Inside a foam-filled sea buoy, this part is the wall of the dry space and the spine between a floor below and a hatch ring above, carrying up to 6 kN when the buoy is lifted. From the floor's shoulder as datum, the floor's round spigot is 149.8 mm in radius and 5 mm high, and the ring spans 608 to 620 mm up with a bore of 152.2 mm radius, but may end up 4 mm higher or lower; spigot and bore are milled to this part's girth as welded; the part is lowered through a deck opening of 158 mm radius, and a standpipe inside reaches out to radius 142 mm. Liquid foam has to be poured from inside into the space around it, close under the deck, on two opposite sides, and 24 are needed a year.

Floor and ring set both diameters, and the load is small for the girth, so a thin rolled sheet is enough. The blank is laser-cut from 2 mm 5052, which welds to plate of the same alloy, then rolled and butt-welded along one seam, dressed flush at both ends so it still seats.

Inside radius is 150 mm and outside 152 mm. That leaves 0.2 mm a side at spigot and ring, and 6 mm all round in the deck opening. The springy ends can be pressed round, but their girth can't change, and 0.2 mm a side is only 2π x 0.2 = 1.3 mm of girth, which rolling and weld shrinkage can use up. So spigot and bore are milled to the tube as welded. At 6 kN the wall carries 6000 / (π x 302 x 2) = 3.2 MPa.

The length is 614 mm, so the top ends half way up the ring. With the ring 4 mm out either way, at least 2 mm still overlaps and the end never stands above the ring.

Two 20 mm pouring ports, 180° apart, sit 36 mm below the top edge, high enough for the foam to be filled from above.

The model, in FreeCAD:

```python
"""Well tube. It stands on the floor's shoulder at z = 0; the heights named below count from the buoy's waterline, 198 above that."""

import math

import FreeCAD as App
import Part
from FreeCAD import Vector

SKIN = 2
DECK_Z = 410
DRAUGHT = 220
HATCH_T = 12
WELL_R, WELL_WALL = 150, 2
FLOOR_T = 25
FLOOR_SPIGOT = 5
FLOOR_Z = SKIN - DRAUGHT
FLOOR_TOP = FLOOR_Z + FLOOR_T
WELL_Z = FLOOR_TOP - FLOOR_SPIGOT
WELL_TOP = DECK_Z + HATCH_T / 2  # the tube ends half way up the ring: the hull may be 4 higher or lower, and the seal face stays clear
PORT_D, PORT_Z, PORT_BEARINGS = 20, 380, (45, 225)  # the foam is poured here
WELL_H = WELL_TOP - WELL_Z
WELL_SEAM = 0.2  # butt weld, dressed flush at both ends


def on_well(bearing, z, r=WELL_R):
    """A place on the well's wall whose z points at the buoy's axis."""
    turn = App.Placement(Vector(0, 0, 0), App.Rotation(Vector(0, 0, 1), bearing))
    return turn * App.Placement(Vector(r, 0, z), App.Rotation(Vector(0, 1, 0), -90))


def open_ring(r):
    """An arc around the well from one side of the seam to the other."""
    x = WELL_SEAM / 2
    y = -math.sqrt(r**2 - x**2)
    return Part.Arc(Vector(x, y, 0), Vector(0, r, 0), Vector(-x, y, 0)).toShape()


outer = open_ring(WELL_R + WELL_WALL)
inner = open_ring(WELL_R)
sides = [
    Part.makeLine(outer.Vertexes[i].Point, inner.Vertexes[i].Point) for i in (0, 1)
]
profile = Part.Face(Part.Wire([outer, sides[1], inner, sides[0]]))
tube = profile.extrude(Vector(0, 0, WELL_H))

for bearing in PORT_BEARINGS:
    port = Part.makeCylinder(PORT_D / 2, 4 * WELL_WALL, Vector(0, 0, -2 * WELL_WALL))
    tube = tube.cut(port.transformed(on_well(bearing, PORT_Z - WELL_Z).toMatrix()))

result = tube
Part.show(result)
```
